The cuff of a wrist-driven prosthetic hand. It holds the arm to the wearer, carries the hand's hinge and houses two cord tensioners. 50 a year, each to a wearer's scan.

Datum: middle of the wrist axis.
- Two flanged bushes, 12 mm in diameter and 2.7 mm long, with outer faces 33.2 mm to either side. About 100 N on the loaded one.
- The hand turns 30 degrees up and 52 down, and must be stopped there. Its hood is a drum of up to 27.5 mm radius.
- Tensioner axes: at their front ends, 14.5 mm behind the wrist axis, 25.0 and 24.3 mm above it, 5.5 mm toward the little finger and 11.3 mm toward the thumb, rising 3 degrees toward the elbow. Each holds a 3 mm cap that goes in from below and takes the spring's thrust, a spring 8.5 mm in diameter, a screw and a sliding pin, 90 mm in all, and pulls up to 150 N.
- A guard of 1 mm leather, bent to a 32 mm radius with its top 20 mm above the axis, is glued under the tensioners' front ends. It keeps the cords off the skin and shuts the caps in.
- Limb: wrist 52 x 38 mm, forearm 80 mm across below the elbow. A palm 62 mm wide and 32 mm thick must pass.
- A 25 mm strap holds the wrist down.
- Worn against skin, with sweat.

The shell must be stiff at the hinge and springy at the elbow, and every one differs, so I sinter it in PA12. Built upright, it flexes within its layers rather than across them.

The wall thins from 2 mm at the wrist to 1.2 mm at the elbow. Dimples up to 0.85 mm deep leave 0.8 mm of it on the flanks. A slit runs along the back from 25 mm behind the axis, 0.8 mm wide at first and 10 mm at the elbow, so that the cuff springs open. In front of it a bridge over the wrist joins the two sides and takes the cords' pull.

The palm is wider than the space between the bushes, so the underside is open to 100 mm behind the axis and the palm goes through on edge. Two bars beside that opening take the strap.

The tensioners lie in the roof, in housings with 1.1 mm walls whose rear ends rise as ramps, so that the hand slides past. Flats 10 mm from the axis stop the hand. Vents of 1.2 mm let sweat dry. The bush seats are reamed.

The edges of the elbow rim, the slit and the underside opening are rounded by 0.4 mm. The palm rubs past the opening, and a square edge there would scrape it; beside the strap it slides over the round bars. The dimples keep clear of the opening, since they would cut its edge sharp again.

CAD program (build123d, mm):

```python
"""Forearm shell. x runs toward the elbow, y toward the thumb, z out of the back; the middle of the wrist axis is at (0, 1.5, -7)."""

import math
from collections import namedtuple
from functools import cache
from build123d import *
from build123d import SkipClean

RUN_GAP = 0.4
END_PLAY = 0.2
SHELL_EDGE = 0.4
FOREARM_ROWS = [
    (-12, -29, 33.5, -31, 22, 2.3, 3.1), (4, -30.3, 33.7, -31.5, 23.5, 2.3, 3), (20, -27.8, 34.3, -32.5, 25, 2.3, 2.6),
    (35, -26.8, 36, -34, 27, 2.3, 2.4), (50, -26.5, 38.5, -36, 29, 2.25),
    (80, -27, 46, -40.5, 33, 2.2), (110, -27.5, 54.5, -45.5, 34.5, 2.1), (140, -26.5, 62.5, -50.5, 34.5, 2),
    (170, -24, 68.5, -55, 33, 2), (200, -20.5, 73, -58, 31, 2), (230, -15.5, 74, -61, 27.5, 2), (260, -9, 73, -62, 23, 2)]
FOREARM_WALL, WALL_TAPER = 2, 0.0036  # at the wrist; it thins toward the elbow, where the cuff springs open
ELBOW_RIM = [(234, -25), (225, 0), (219.5, 17), (216.5, 42), (219, 63), (222, 85)]
SLIT_Y, SLIT_FROM, SLIT_TO, SLIT_W, SLIT_CORNER = 5.4, 68, 218, 10, 3.5
HAIRLINE_W, HAIRLINE_DEPTH, BRIDGE_TO = 0.8, 0.9, 25  # over the bridge that joins the ears the slit is only a groove
HOLE_PITCH, HOLE_ROWS, HOLE_TWIST = 5.7, 57, -0.07  # along a row; rows round the arm; degrees a mm
HOLE_FROM, HOLE_TO = 16.6, 192
HOLE_FIELDS = [(104, 58), (94, -92)]  # where the openings are largest: x, and degrees from the back toward the thumb
FIELD_LENGTH, FIELD_ANGLE = 50, 38
DIMPLE_DS, DIMPLE_DEPTHS, DIMPLE_FADE = (1.7, 3.4), (0.17, 0.85), 0.025  # least and most; where the field ends
VENT_D, VENT_FROM, VENT_BESIDE_SLIT = 1.2, 3, 5.5  # vents go through dimples from that diameter up; that near the slit, on the thumb's side, there are vents alone
OPENING = [(-54, -27), (-32, -26.5), (-12, -23), (12, -22.5), (20, -15.8), (60, -13), (100, -8), (100, 32),
           (68, 31), (60, 26), (16, 23.8), (-54, 27)]
OPENING_Z, OPENING_R, RIM_PLAIN = -17, 11, (62, -17)  # in front of that x and under that z the cuff has no dimples
WRIST_UP, WRIST_DOWN, WRIST_Y, WRIST_Z = 30, 52, 1.5, -7
COLLAR_X, NOSE_R, EAR_R = 10, 9.6, 14
EAR_FACE = 33.2
EAR_FACE_R = 8.6
EAR_FOOT = (17, 29)
BARREL = [(0, 27.5), (14, 25.6), (22, 21.3), (26.8, 16), (30.1, 10)]  # half profile of the hand's hood and ears: y, radius
BARREL_HALF, BARREL_HUB = BARREL[-1][0], 9.3
STOP_PAD, STOP_PAD_L = [(31, -4), (23, -20)], 12  # y, z of the sloping inside of the cuff behind the flats that end the bending
BUSH_D, BUSH_FLANGE_D, BUSH_FLANGE_T = 12, 14, 0.7
GUARD_R = 32
GUARD_Z = 13
Strap = namedtuple("Strap", "place width bar bar_d arcs")
WRIST_STRAP = Strap(Pos(30, 4.3, 0) * Rot(0, 7, 3.5), 25, (21, -25.6), 5.6, [(6.6, -8, 19.2)])
STRAP_T, STRAP_SLOT, STRAP_PLAY, STRAP_LUG = 1.2, 3.8, 0.75, 3
Drive = namedtuple("Drive", "y z arm exit")
DRIVES = GRIP, PINCH = Drive(-4, -0.3, 26.5, (-28, 6, 16.4)), Drive(12.8, -1, 24, (-28, 19, 14.8))
TENSIONER = Pos(14.5, 0, 18.3) * Rot(0, -3, 0)
BRIDGE_L, BRIDGE_FOOT, BRIDGE_WALL, HOUSING_WALL, HOUSING_END, HOUSING_RAMP = 9, -7.5, 2, 1.1, 2.5, 13
CAP_X = 2.6
CAP_T = 3
CAP_YS = (-5.2, 7.4)
CAP_ZS = (-4.7, 3.4)
CAP_R = 1.5
CORD_BESIDE = 5.4
CORD_LANE = 2.2
TENSION_W = 10
TENSION_T = 5
TENSION_L = 14
TENSION_PLAY = 0.25
TENSION_STROKE, TENSION_TRIM = 9, 5  # the spring's stroke, which ends on its guide; what the screw takes up or lets out, whatever the stroke
TENSION_GAP = TENSION_STROKE + TENSION_TRIM + 0.5
M3_CLEAR = 3.4
M3_HEAD_H = 3
WASHER_T = 0.5
SPRING_D = 8.5
SPRING_L = 43
GUIDE_FLANGE_T = 1.5
TUNNEL_D, FLARE_R, FLARE_ANGLE = 2.8, 10, 22  # a cord's way, unless told; radius and angle of its flared mouth
RUN_PLAY = 0.1
LEAD_IN = 0.3
SUB, KEEP = Mode.SUBTRACT, Mode.INTERSECT
FAR = 150


def polar(radius, angle, about=(0, 0)):
    return about[0] + radius * math.cos(math.radians(angle)), about[1] + radius * math.sin(math.radians(angle))


def ring(row, count, mid=None, tilt=0):
    """Points round one row, from the palm side by the thumb side to the back."""
    x, y0, y1, z0, z1, *fullness = row
    mid = (z0 + z1) / 2 if mid is None else mid
    points = []
    for k in range(count):
        c, s = polar(1, 360 * k / count - 90)
        n = fullness[0 if s > 0 else -1]
        r = (abs(c) ** n + abs(s) ** n) ** (-1 / n)
        across = r * c * (y1 - y0) / 2
        points.append(Vector(x, (y0 + y1) / 2 + across, mid + tilt * across + r * s * (z1 - mid if s > 0 else mid - z0)))
    return points


def raised(net, height):
    """The net of rings with each point moved outward by height(point), within its own ring's plane."""
    def moved(i, j):
        line = net[i]
        around = line[(j + 1) % len(line)] - line[j - 1]
        normal = around.cross(net[min(i + 1, len(net) - 1)][j] - net[max(i - 1, 0)][j]).normalized()
        flat = Vector(0, normal.Y, normal.Z)
        return line[j] + flat * (height(line[j]) / flat.length ** 2)
    return [[moved(i, j) for j in range(len(line))] for i, line in enumerate(net)]


def lofted(net, inset=0):
    net = raised(net, lambda p: -inset) if inset else net
    return Solid.make_loft([Wire([Edge.make_spline(line, periodic=True, parameters=list(range(len(line) + 1)))]) for line in net])


@cache
def forearm_skin(inset=0):
    return lofted([ring(row, 16) for row in FOREARM_ROWS], inset)


@cache
def cuff_lining():
    return lofted(raised([ring(row, 16) for row in FOREARM_ROWS], lambda point: WALL_TAPER * point.X - FOREARM_WALL))


def forearm_spot(face, x, angle):
    """The plane that touches a forearm skin at x and angle, its z outward."""
    u, v = (0.5 - angle / 360) % 1, 0.5
    for _ in range(4):
        v += (x - face.position_at(u, v).X) / (FOREARM_ROWS[-1][0] - FOREARM_ROWS[0][0])
    normal = face.normal_at(u, v)
    return Plane(face.position_at(u, v), Vector(1, 0, 0) - normal * normal.X, normal)


def side_face(solid):
    return solid.faces().sort_by(SortBy.AREA)[-1]


def rod(start, end, d):
    way = Vector(end) - Vector(start)
    return Solid.make_cylinder(d / 2, way.length, Plane(start, z_dir=way))


def upright(points, z0=-FAR, z1=FAR):
    """A prism along z on an outline seen from the back."""
    return Solid.extrude(Face(Wire.make_polygon([(x, y, z0) for x, y in points])), (0, 0, z1 - z0))


def across(points, y0, y1):
    """A prism along y on an outline seen from the side."""
    return Solid.extrude(Face(Wire.make_polygon([(x, y0, z) for x, z in points])), (0, y1 - y0, 0))


def about_y(points):
    """A solid of revolution about y through (radius, y) corners."""
    return Solid.revolve(Face(Wire.make_polygon([(r, y, 0) for r, y in points])), 360, Axis.Y)


def trumpet(throat, heading, d=TUNNEL_D, length=5):
    """The flared mouth of a tunnel, from its throat out into the open: the cord turns on it and meets no edge."""
    r = d / 2 - 0.1
    with BuildPart() as mouth:
        with BuildSketch(Plane.XZ):
            with BuildLine():
                lip = CenterArc((r + FLARE_R, 0), FLARE_R, 180, -FLARE_ANGLE) @ 1
                Polyline(lip, (lip.X, length), (0, length), (0, 0), (r, 0))
            make_face()
        revolve(axis=Axis.Z)
    return Plane(throat, z_dir=heading).location * mouth.part


def pin_slot(start, end, play=TENSION_PLAY):
    """For a tension pin: x along its screw, y toward its cord."""
    side = -TENSION_T / 2 - play
    return Solid.make_box(end - start, TENSION_W + 2 * play, TENSION_T + 2 * play, Plane((start, side, side)))


WRIST = Pos(0, WRIST_Y, WRIST_Z)
EARS = [WRIST * Rot(-90 * side, 0, 0) for side in (1, -1)]  # z outward along the axis


def barrel(play=0):
    """The outside of the hand's hood and ears."""
    half = BARREL_HALF + play
    arc = [(r + play, y * half / BARREL_HALF) for y, r in BARREL]
    with BuildPart() as drum:
        with BuildSketch():
            with BuildLine():
                Spline(*[(r, -y) for r, y in arc[:0:-1]], *arc)
                Polyline(arc[-1], (0, half), (0, -half), (arc[-1][0], -half))
            make_face()
        revolve(axis=Axis.Y)
    return drum.part.rotate(Axis.Y, 60)


def hood(play=0, turns=(0,)):
    """Hood and ears; with play and the wrist's turns, the room that they need in the cuff."""
    hub = BARREL_HUB + play
    with BuildPart() as part:
        with BuildSketch(Plane.XZ):
            Circle(hub)
            for turn in turns:
                Polygon((play, -hub), (play, 35), (-COLLAR_X - 2, 35), (-COLLAR_X - 2, -hub), rotation=turn, align=None)
        extrude(amount=40, both=True)
        add(barrel(play), mode=KEEP)
    return WRIST * part.part


def palm_opening():
    with BuildPart() as window:
        with BuildSketch(Plane.XY.offset(OPENING_Z)):
            Polygon(*OPENING, align=None)
            fillet(vertices(), OPENING_R)
        extrude(amount=-35)
    return window.part


def ear_seats(profile):
    """A solid of revolution through (radius, y) corners at each ear."""
    return [WRIST * about_y([(a, side * b) for a, b in profile]) for side in (1, -1)]


def perforation():
    """Staggered dimples, largest on both flanks, that fade toward the slit and the ends; and the vents, through the largest dimples and beside the slit."""
    face, window, dimples, vents = side_face(forearm_skin()), palm_opening(), [], []
    for row in range(HOLE_ROWS):
        for k in range(int((HOLE_TO - HOLE_FROM) / HOLE_PITCH)):
            x = HOLE_FROM + (k + row % 2 / 2) * HOLE_PITCH
            angle = 360 * (row + 0.5) / HOLE_ROWS - 180 + HOLE_TWIST * x
            strength = max(math.exp(-((x - x0) / FIELD_LENGTH) ** 2 - ((angle - a0) / FIELD_ANGLE) ** 2) for x0, a0 in HOLE_FIELDS)
            if strength < DIMPLE_FADE:
                continue
            plane = forearm_spot(face, x, angle)
            d, depth = (least + (most - least) * strength for least, most in (DIMPLE_DS, DIMPLE_DEPTHS))
            off_slit = max(SLIT_Y - plane.origin.Y, plane.origin.Y - slit_edge(x)) if plane.origin.Z > 0 else FAR
            off_opening = window.distance_to(Vertex(*plane.origin))  # a dimple across its rounded edge would make that sharp again
            if min(off_slit, off_opening) < 2 or x < RIM_PLAIN[0] and plane.origin.Z < RIM_PLAIN[1]:
                continue
            radius = d * d / (8 * depth) + depth / 2
            beside_slit = off_slit < VENT_BESIDE_SLIT and x > SLIT_FROM and plane.origin.Y > SLIT_Y
            if not beside_slit:
                dimples.append(Solid.make_sphere(radius, Plane(plane.offset(radius - depth).origin, plane.z_dir, plane.x_dir)))
            if beside_slit or d >= VENT_FROM:
                vents.append(Solid.make_cylinder(VENT_D / 2, FOREARM_WALL + 1, plane.offset(-FOREARM_WALL - 0.5)))
    return dimples, vents


def slit_edge(x):
    """The y of the slit's edge on the thumb's side."""
    return SLIT_Y + HAIRLINE_W + (SLIT_W - HAIRLINE_W) * max(x - SLIT_FROM, 0) / (SLIT_TO - SLIT_FROM)


def nose_relief():
    """What the hand's collar sweeps: two flats, the stops, and the round nose between them."""
    def on_flat(angle, along):
        return polar(along, angle - 90, polar(COLLAR_X, angle))
    up, down = 180 - WRIST_UP, 180 + WRIST_DOWN
    with BuildPart() as swept:
        with BuildSketch(Plane.XZ):
            with BuildLine():
                ThreePointArc(polar(NOSE_R, up + 5), polar(NOSE_R, 190), polar(NOSE_R, down - 5))
                Polyline(polar(NOSE_R, down - 5), on_flat(down, -4), on_flat(down, -40), (-20, -40), (-20, 45),
                         on_flat(up, 42), on_flat(up, 4), polar(NOSE_R, up + 5))
            make_face()
        extrude(amount=40, both=True)
    return WRIST * swept.part


def elbow_relief():
    """The open end, and on the back the slit with its rounded corners."""
    beyond = FOREARM_ROWS[-1][0] + 10
    with BuildPart() as opening:
        for side in (1, -1):
            with BuildSketch() as outline:
                with BuildLine():
                    Spline(*ELBOW_RIM)
                    Polyline(ELBOW_RIM[-1], (beyond, ELBOW_RIM[-1][1]), (beyond, ELBOW_RIM[0][1]), ELBOW_RIM[0])
                make_face()
                if side > 0:
                    Polygon((BRIDGE_TO, SLIT_Y), (beyond - 1, SLIT_Y), *((x, slit_edge(x)) for x in (beyond - 1, SLIT_FROM, BRIDGE_TO)), align=None)
                    with Locations((BRIDGE_TO, SLIT_Y + HAIRLINE_W / 2)):
                        Circle(HAIRLINE_W / 2)
                    fillet(outline.vertices().sort_by_distance((SLIT_TO, SLIT_Y + SLIT_W / 2, 0))[:2], SLIT_CORNER)
            extrude(amount=FAR, dir=(0, 0, side))
    return opening.part


def drive_place(drive):
    """On the tensioner's front face, x along a drive's screw."""
    return TENSIONER * Pos(0, drive.y, drive.z)


SPRING_X = CAP_X + CAP_T
WASHER_X = SPRING_X + SPRING_L + GUIDE_FLANGE_T
SCREW_X = WASHER_X + WASHER_T + M3_HEAD_H
PIN_X = SCREW_X + HOUSING_END + TENSION_GAP
WELL_D = SPRING_D + 2 * TENSION_PLAY


def housing(drive):
    """Hollow over spring and pin. Its rear end rises to the cuff's wall as a ramp, so that the hand slides past."""
    below, end = WELL_D / 2 + HOUSING_WALL, PIN_X + TENSION_L + TENSION_TRIM
    under_pin = TENSION_T / 2 + TENSION_PLAY + HOUSING_WALL
    with BuildPart() as block:
        with BuildSketch(Plane.XZ.offset(below)):
            Polygon((0, -below), (SCREW_X, -below), (PIN_X, -under_pin), (end, -under_pin), (end + HOUSING_RAMP, 16), (0, 16), align=None)
        extrude(amount=-below - under_pin - TENSION_W + TENSION_T)
        add(upright([(SCREW_X, -below), (PIN_X, -under_pin), (FAR, -under_pin), (FAR, -10), (SCREW_X, -10)]), mode=SUB)
        fillet([edge for edge in block.edges() if edge.center().X > 1 and edge.center().Z < 15], HOUSING_WALL)
        with Locations((BRIDGE_L + BRIDGE_WALL, HOUSING_WALL - under_pin, under_pin)):
            Box(end + HOUSING_RAMP, TENSION_W + 2 * TENSION_PLAY, 16, align=Align.MIN, mode=SUB)
    return drive_place(drive) * block.part


def cap_outline(play=0, foot=CAP_ZS[0]):
    with BuildSketch() as outline:
        with Locations((CAP_YS[0] - play, foot)):
            Rectangle(CAP_YS[1] - CAP_YS[0] + 2 * play, CAP_ZS[1] + play - foot, align=Align.MIN)
        fillet(vertices().group_by(Axis.Y)[-1], CAP_R + play)
    return outline.sketch


def housing_bores(drive):
    """The way in under the roof, the pocket for the cap, the well for spring and screw with the cord's lane beside it, and the slot for the pin."""
    with BuildPart() as bores:
        add([rod((-1, 0, 0), (SCREW_X, 0, 0), WELL_D), rod((SCREW_X, 0, 0), (SCREW_X + HOUSING_END, 0, 0), M3_CLEAR),
             pin_slot(SCREW_X + HOUSING_END, PIN_X + TENSION_L + TENSION_TRIM + HOUSING_RAMP)])
        with BuildSketch(Plane.YZ.offset(-1)):
            SlotCenterPoint((CORD_BESIDE - 0.7, 0), (CORD_BESIDE, 0), CORD_LANE)
        extrude(amount=PIN_X)
        add(trumpet((CAP_X + 1, CORD_BESIDE, 0), (-1, 0, 0), CORD_LANE))
        with BuildSketch(Plane.YZ.offset(CAP_X)):
            add(cap_outline(END_PLAY, -15))
        extrude(amount=CAP_T + END_PLAY)
        add(rod((-TENSIONER.position.X, 0, 0), (LEAD_IN, 0, 0), WELL_D + END_PLAY))
    return drive_place(drive) * bores.part


def bridge():
    """Joins the two sides of the cuff over the wrist."""
    y0, y1 = GRIP.y + CAP_YS[0] - BRIDGE_WALL, PINCH.y + CAP_YS[1] + BRIDGE_WALL
    return TENSIONER * across([(0, BRIDGE_FOOT), (BRIDGE_L, BRIDGE_FOOT), (BRIDGE_L, 12), (0, 12)], y0, y1)


def guard_seat():
    """Hollows the underside of the bridge, where the guard is glued on."""
    return rod((0, WRIST_Y, GUARD_Z - GUARD_R), (2 * BRIDGE_TO, WRIST_Y, GUARD_Z - GUARD_R), 2 * GUARD_R)


def strap_bars(strap):
    with BuildPart() as bars:
        with BuildSketch(Plane.YZ.offset(strap.width / 2)):
            with Locations((0, strap.bar[1])), GridLocations(2 * strap.bar[0], 0, 2, 1):
                Circle(strap.bar_d / 2)
        extrude(amount=strap.width / 2 + STRAP_PLAY + STRAP_LUG + strap.bar_d / 2, both=True)
        fillet(bars.edges().filter_by(GeomType.CIRCLE), strap.bar_d / 2 - 0.5)
    return (strap.place * bars.part).solids()


def strap_slots():
    """Through the cuff's wall, round each bar."""
    (y, z), r = WRIST_STRAP.bar, WRIST_STRAP.bar_d / 2
    return [WRIST_STRAP.place * rod((-STRAP_PLAY, side * y, z), (WRIST_STRAP.width + STRAP_PLAY, side * y, z), 2 * (r + STRAP_T + STRAP_SLOT)) for side in (1, -1)]


def stop_pads():
    """Behind the flats that end the bending. They slope up from the cuff's wall, so that the limb meets no step."""
    (y0, z0), (y1, z1) = STOP_PAD
    def outline(x, side, out):
        return Wire.make_polygon([(x, side * y, z) for y, z in ((y0 + out, z0), (y1 + out, z1), (y1 + out, -30), (45, -30), (45, z0))])
    return [WRIST * Solid.make_loft([outline(x, side, out) for x, out in ((-5, 0), (STOP_PAD_L, 0), (2 * STOP_PAD_L, 6))], ruled=True) for side in (1, -1)]


hairline = upright([(-5, SLIT_Y), (BRIDGE_TO, SLIT_Y), (BRIDGE_TO, slit_edge(0)), (-5, slit_edge(0))], 10, 50)
window = palm_opening()
r, flange, shoulder = BUSH_D / 2, BUSH_FLANGE_D / 2 + RUN_PLAY, EAR_FACE - BUSH_FLANGE_T
with BuildPart() as room:
    add(cuff_lining())
    for solids in ([ear * rod((0, 0, EAR_FOOT[1]), (0, 0, 40), 2 * EAR_R) for ear in EARS], stop_pads(),
                   bridge() + [housing(drive) for drive in DRIVES] - guard_seat()):
        add(solids, mode=SUB)
with BuildPart() as shell:
    add(forearm_skin())
    add(ear_seats([(0, 22), (EAR_FOOT[0], 22), EAR_FOOT, (EAR_FACE_R, EAR_FACE), (0, EAR_FACE)]))
    add(room.part, mode=SUB)
    add([nose_relief(), elbow_relief(), window, *strap_slots()], mode=SUB)
    # The elbow rim, from which the radius runs on round the slit's tangent corners and along its sides; and the edges of the palm's opening
    fillet([edge for face in shell.faces().sort_by(SortBy.AREA)[-2:] for edge in face.edges()
            if edge.center().X > SLIT_TO - 10 or window.distance_to(Vertex(*edge.center())) < 0.01], SHELL_EDGE)
    add(strap_bars(WRIST_STRAP))
    add(hood(RUN_GAP, (-WRIST_UP, -WRIST_UP / 2, 0, WRIST_DOWN / 2, WRIST_DOWN)), mode=SUB)
    add(hairline - forearm_skin(HAIRLINE_DEPTH), mode=SUB)
    add([*map(housing_bores, DRIVES), *ear_seats([(0, 20), (r, 20), (r, shoulder), (flange, shoulder), (flange, 40), (0, 40)])], mode=SUB)
    with SkipClean():
        for cutters in perforation():
            add(cutters, mode=SUB)

result = shell.part
```
